The eye of a gas cylinder swings on a steel pin in a robot's arm. This part keeps the eye's side from rubbing on the pin's collar.
- Datum: the collar's face, 78 mm in diameter.
- The eye's flat cheek lies 5.0 mm from it. Its bore is chamfered to 46 mm at the mouth.
- A cap on the pin's end holds the eye on, and stands 0.5 mm off its other cheek.
- The pin is 39.96 mm in diameter.
- The eye turns through nearly 90° on the pin with each full stroke of the arm.
- The cylinder's thrust is square to the pin. Only side forces of about 200 N reach this part.
- It must run with little or no grease, in dust, and must never jam the eye.
- Number needed: 300 a year.

Steel turns slowly on steel here, with hardly any grease, so the part between them should be the softer one and cheap to renew. Phosphor bronze does that, turned from bar.

The gap is 5.0 mm and the washer 4.7 mm thick. The remaining 0.3 mm and the 0.5 mm under the cap give the eye 0.8 mm of side play, which keeps it free.

The bore is 40.2 mm, so the washer floats on the pin and can turn against either face. Outside it measures 60 mm, which covers the 46 mm mouth of the eye and leaves a ring about 6.5 mm wide on the cheek. That is some 1,070 mm², so 200 N presses with only 0.2 MPa. It also stays inside the 78 mm collar, which supports it fully.

The outer edges are broken by 0.5 mm, so that they don't scrape.

The part in FreeCAD (millimetres):

```python
"""Thrust washer."""

import FreeCAD as App
import Part
from FreeCAD import Vector

BALANCER_NEAR = 205
CRANK_FACE = 163
CRANK_SEAT = (40, 60)
HEAD_FLATS = 54
EYE_BUSH = (CRANK_SEAT[0], 44, 25)
CRANK_COLLAR = (78, 10)
THRUST_WASHER = BALANCER_NEAR - HEAD_FLATS / 2 - CRANK_FACE - CRANK_COLLAR[1] - 0.3

washer = Part.makeCylinder(30, THRUST_WASHER)
bore = Part.makeCylinder((EYE_BUSH[0] + 0.2) / 2, THRUST_WASHER + 2, Vector(0, 0, -1))
washer = washer.cut(bore)

# both outer rims, and the mouth of the bore at the top
rims = [e for e in washer.Edges if isinstance(e.Curve, Part.Circle)
        and (e.Curve.Radius > 29 or e.Curve.Center.z > THRUST_WASHER / 2)]
washer = washer.makeChamfer(0.5, rims)

result = washer
Part.show(result)
```
